A thermal camera sits between two upright supports at the nose of a quadcopter. Design the support. Datum: y rearward from the body's centre, height from the lower deck's top face, in mm.

- The decks are 35 apart, set by posts. The support must not rattle between them.
- Lower deck, 3 thick: slot 2.6 x 9.1 centred at y -96. Upper deck, 2 thick: slot 2.6 x 5.1 at y -84.5.
- The camera turns about an M2 screw at y -97, height 19. A second M2 screw sits 7 directly below it when the view is level.
- The view must be set from level to at least 25 degrees up, stop at level, and hold by clamping.
- The camera and washers take 22 between the supports; posts stand 28 apart outside them.
- Landing load: 6 N from the camera.
- Two per aircraft, 10,000 a year.

Each support has 3 mm between the camera's washers and the nearby post. A flat 2.5 mm plate fits with 0.5 mm to spare and also suits the deck slots, because the sheet is sanded to between 2.4 and 2.5 mm: stock laminate can be 0.15 mm or more over its nominal thickness, and the slots leave only 0.1 mm. Phenolic laminate is light and ample for 6 N, and routing makes the whole profile in one pass.

Tabs at top and bottom enter the decks. Between them the plate is 35.1 mm high, so it stands 0.1 mm proud of the posts and the upper deck clamps it. At 35.05 mm, the usual ±0.1 mm of routing could leave it 0.05 mm short of them, and it would rattle; at 35.1 mm it could still end level with them, unclamped. Its height is therefore limited to 35.05 to 35.15 mm, and the posts' designer is asked to keep them to 34.95 to 35 mm; it then stands 0.05 to 0.2 mm proud. Round reliefs beside each tab let its shoulders sit flat despite the cutter's radius.

The pivot hole is 2.2 mm. The second screw runs in a curved slot of 7 mm radius and the same width, whose ends stop the camera at level and at 30 degrees up. Both screws clamp on the plate to hold the angle.

The model, in CadQuery:

```python
"""Camera side plate. Lies flat: x runs along the aircraft, y up from the bottom plate. The curved slot's ends stop the camera."""

import math
import cadquery as cq

ARM_TOP = 150  # the lower deck's underside, in the heights of the whole aircraft's model
DECK_T = 3
TOP_T = 2
SIDE_T = 2.5  # at most: the sheet is sanded to between 2.4 and 2.5, to enter the decks' slots
STANDOFF_H = 35
DECK = ARM_TOP + DECK_T
M2_CLEAR = 2.2
DOGBONE_D = 2.1
SIDE_H = STANDOFF_H + 0.1  # within 0.05 either way: proud of the standoffs, so that the top plate clamps the side plates
TOP_TAB, LOW_TAB = (-84.5, 5), (-96, 9)  # middle and length
SIDE_FRONT = [(-96, SIDE_H, 2), (-108, 30, 6), (-113, 23, 8), (-113, 10, 8), (-105, 0, 1)]  # y, height over the bottom plate
SIDE_REAR = [(-73, 0, 1), (-80, 17, 12), (-77, SIDE_H, 1)]
PIVOT_Y = -97
PIVOT_Z = ARM_TOP + 22
TILT_MAX = 30
LOCK_R = 7


def profile(corners, thickness):
    """A plate with a closed outline, centred on its thickness; each corner has its own radius."""
    body = cq.Workplane("XY").polyline([c[:2] for c in corners]).close().extrude(thickness / 2, both=True)
    for x, y, size in corners:
        body = body.edges(cq.selectors.NearestToPointSelector((x, y, 0))).fillet(size)
    return body


pivot = (PIVOT_Y, PIVOT_Z - DECK)
overrun = math.degrees((M2_CLEAR - 2) / 2 / LOCK_R)


def swing(radius, angle):
    """A point around the pivot."""
    a = math.radians(angle)
    return (pivot[0] + radius * math.cos(a), pivot[1] + radius * math.sin(a))


plate = profile(SIDE_FRONT + SIDE_REAR, SIDE_T)
for (middle, length), root, height in ((TOP_TAB, SIDE_H, STANDOFF_H + TOP_T - SIDE_H), (LOW_TAB, 0, -DECK_T)):
    dogbones = (
        cq.Workplane("XY")
        .pushPoints([(middle + way * (length + DOGBONE_D) / 2, root) for way in (1, -1)])
        .circle(DOGBONE_D / 2)
        .extrude(SIDE_T, both=True)
    )
    tab = (
        cq.Workplane("XY")
        .center(middle, root + height / 2)
        .rect(length, abs(height))
        .extrude(SIDE_T / 2, both=True)
    )
    plate = plate.cut(dogbones).union(tab)

pivot_hole = cq.Workplane("XY").center(*pivot).circle(M2_CLEAR / 2).extrude(SIDE_T, both=True)

start, end = 270 - TILT_MAX + overrun, 270 - overrun
outer, inner = LOCK_R + M2_CLEAR / 2, LOCK_R - M2_CLEAR / 2
slot = (
    cq.Workplane("XY")
    .moveTo(*swing(outer, start))
    .threePointArc(swing(outer, (start + end) / 2), swing(outer, end))
    .tangentArcPoint(swing(inner, end), relative=False)
    .threePointArc(swing(inner, (start + end) / 2), swing(inner, start))
    .tangentArcPoint(swing(outer, start), relative=False)
    .close()
    .extrude(SIDE_T, both=True)
)

result = plate.cut(pivot_hole).cut(slot)
```
